Each folding propeller of our spraying drone has its two blades between a hub below and a piece above. You design the upper one. Datum: the rotor axis.

The blades swing on bushes at ±44 mm. Each bush ends in a spigot, 11.95 mm across and 2.7 mm long with a 0.3 mm chamfer at its tip, that enters your piece. A 6 mm screw with a 17 mm washer clamps it from above. At 4,500 rpm a blade pulls outward with an estimated 7.1 kN, and hub and upper piece share this equally.

A wave washer, 24 mm across, presses on your underside round each bush. Four M4 screws at (±14, ±14) pass through into the hub's posts, which are 10 mm across.

It works in rain and pesticide mist. Quantity: 1,200 a year.

The load lies in one plane, 3.55 kN outward at each end, so a flat strap is enough. I laser cut it from 4.76 mm 6061 plate.

The outline is a lozenge, 52 mm across the middle, with ends of 16 mm radius joined by tangents. The ends cover the 24 mm wave washers. Beside a bush about 20 mm of width is left, so the stress is 3,550/(20 × 4.76) = 37 MPa.

A laser edge is too rough for a seat that carries the blade. The two 12 mm holes are therefore drilled and reamed in a jig, which also sets their 88 mm spacing. The spigot bears on 2.4 mm, short of its chamfer, so the bearing pressure is 3,550/(11.95 × 2.4) = 124 MPa. The spigot ends inside the plate, so the screw's washer clamps on the strap's face.

Four 4.5 mm holes take the M4 screws, and a 24 mm hole in the middle saves about 6 g.

Once reamed, the strap is anodised against the rain and pesticide. A 10 µm film narrows the 12 mm holes by about 0.01 mm, and the spigots have 0.05 mm of play.

The model, in CadQuery:

```python
"""Hub strap."""

import math
import cadquery as cq

SIDES = (-1, 1)
CLEAR = {3: 3.4, 4: 4.5, 5: 5.5}  # ISO 273 clearance holes
PLATE_T = 4.76
BELL_BOSS_D = 24
BLADE_PIVOT = 44
BUSH_SEAT_D = 12
HUB_D = 52
HUB_END_R = 16
HUB_PITCH = 28
STRAP_T = PLATE_T


def square(pitch):
    return [(a * pitch / 2, b * pitch / 2) for a in SIDES for b in SIDES]


def hub_plan():
    """A lozenge: the middle circle and the two end circles, joined by their tangents."""
    lean = math.asin((HUB_D / 2 - HUB_END_R) / BLADE_PIVOT)
    s, c = math.sin(lean), math.cos(lean)
    (x1, y1), (x2, y2) = (HUB_D / 2 * s, HUB_D / 2 * c), (BLADE_PIVOT + HUB_END_R * s, HUB_END_R * c)
    return (
        cq.Workplane("XY")
        .moveTo(-x1, y1)
        .threePointArc((0, HUB_D / 2), (x1, y1))
        .lineTo(x2, y2)
        .threePointArc((BLADE_PIVOT + HUB_END_R, 0), (x2, -y2))
        .lineTo(x1, -y1)
        .threePointArc((0, -HUB_D / 2), (-x1, -y1))
        .lineTo(-x2, -y2)
        .threePointArc((-BLADE_PIVOT - HUB_END_R, 0), (-x2, y2))
        .close()
    )


strap = (
    hub_plan()
    .extrude(STRAP_T)
    .faces(">Z")
    .workplane(origin=(0, 0, 0))
    .pushPoints(square(HUB_PITCH))
    .hole(CLEAR[4])
    .pushPoints([(a * BLADE_PIVOT, 0) for a in SIDES])
    .hole(BUSH_SEAT_D)
    .pushPoints([(0, 0)])
    .hole(BELL_BOSS_D)
)

result = strap
```
